Design the frame of a pin buckle for a 20 mm silicone watch strap, 1,500 a year, for sea water and bare skin.

Datum: the pivot's axis, with distances along the strap toward the free half.

- Pivot: a sprung bar with a 1.8 barrel, 19 long, and 0.9 tips that spring out 1.2 each side. It carries the strap's short half, 18.9 wide with a round end of 2.2 radius, and the tongue.
- Tongue: 3 wide and 11.8 long. Its underside is flat from 9.0 on, at 0.3 above the pivot's axis, and it must rest there without slipping sideways.
- The free half, 2.8 thick and 18.9 wide, threads through the frame between pivot and far side.

The strap pulls with 100 N. Take that as spread along the far side, or as 35 N pressed down on its middle by the tongue.

A plain three-sided frame, closed by the bar, does it, milled from 316: the outline and one face first, then the other face, then the pivot holes drilled in line in a jig.

The inside is 19 wide for bar and strap. The far side starts at 9.5, which leaves 7.3 past the strap's round end for a 2.8 strap to pass at a slant. Arms are 1.6 thick, with 1.0 holes for the tips.

The far side is 2.5 × 2.6. A notch 3.3 wide, cut down to 0.3 above the axis, seats the tongue and keeps it central. That leaves 1.6 of height at the middle, the weakest place. Taken as a bar free at its ends, 20.6 between arm centres, it sees about 165 MPa from the spread 100 N and 180 from the tongue's 35 N. Annealed 316 yields at 205, so the notch goes no deeper.

The far side's outer corners have a 2.6 radius and edges a 0.3 chamfer, for skin and strap.

The model, in FreeCAD:

```python
"""Buckle."""

import FreeCAD as App
import Part
from FreeCAD import Vector

BAR_HOLE = 1
BUCKLE_GAP, BUCKLE_ARM, BUCKLE_T, BUCKLE_OPEN, BUCKLE_BAR = 19, 1.6, 2.6, 9.5, 2.5
BUCKLE_TAIL, BUCKLE_R, BUCKLE_CHAMFER = 1.6, 1, 0.3
PRONG_REST = 0.3
PRONG_SLOT = 3.3


def upright_edges(shape, x):
    """The edges along z at x."""
    return [
        e
        for e in shape.Edges
        if abs(e.CenterOfMass.x - x) < 1e-6 and abs(e.tangentAt(e.FirstParameter).z) > 0.99
    ]


def buckle_body():
    """The pivot runs along y."""
    opening = Part.makeBox(
        BUCKLE_TAIL + BUCKLE_OPEN,
        BUCKLE_GAP,
        BUCKLE_T,
        Vector(-BUCKLE_TAIL, -BUCKLE_GAP / 2, -BUCKLE_T / 2),
    )
    opening = opening.makeFillet(BUCKLE_R, upright_edges(opening, BUCKLE_OPEN))
    width = BUCKLE_GAP + 2 * BUCKLE_ARM
    body = Part.makeBox(
        BUCKLE_TAIL + BUCKLE_OPEN + BUCKLE_BAR,
        width,
        BUCKLE_T,
        Vector(-BUCKLE_TAIL, -width / 2, -BUCKLE_T / 2),
    )
    body = body.makeFillet(BUCKLE_R + BUCKLE_ARM, upright_edges(body, BUCKLE_OPEN + BUCKLE_BAR))
    body = body.cut(opening)
    return body.makeFillet(0.6, upright_edges(body, -BUCKLE_TAIL))


buckle = buckle_body()
rims = [e for e in buckle.Edges if abs(abs(e.CenterOfMass.z) - BUCKLE_T / 2) < 1e-6]
buckle = buckle.makeChamfer(BUCKLE_CHAMFER, rims)

# the tongue's rest
rest_length = 2 * BUCKLE_BAR + 2
rest = Part.makeBox(
    rest_length,
    PRONG_SLOT,
    BUCKLE_T,
    Vector(BUCKLE_OPEN - rest_length / 2, -PRONG_SLOT / 2, PRONG_REST),
)
bar_hole = Part.makeCylinder(
    BAR_HOLE / 2, 2 * BUCKLE_GAP, Vector(0, -BUCKLE_GAP, 0), Vector(0, 1, 0)
)

result = buckle.cut(rest).cut(bar_hole)
Part.show(result)
```
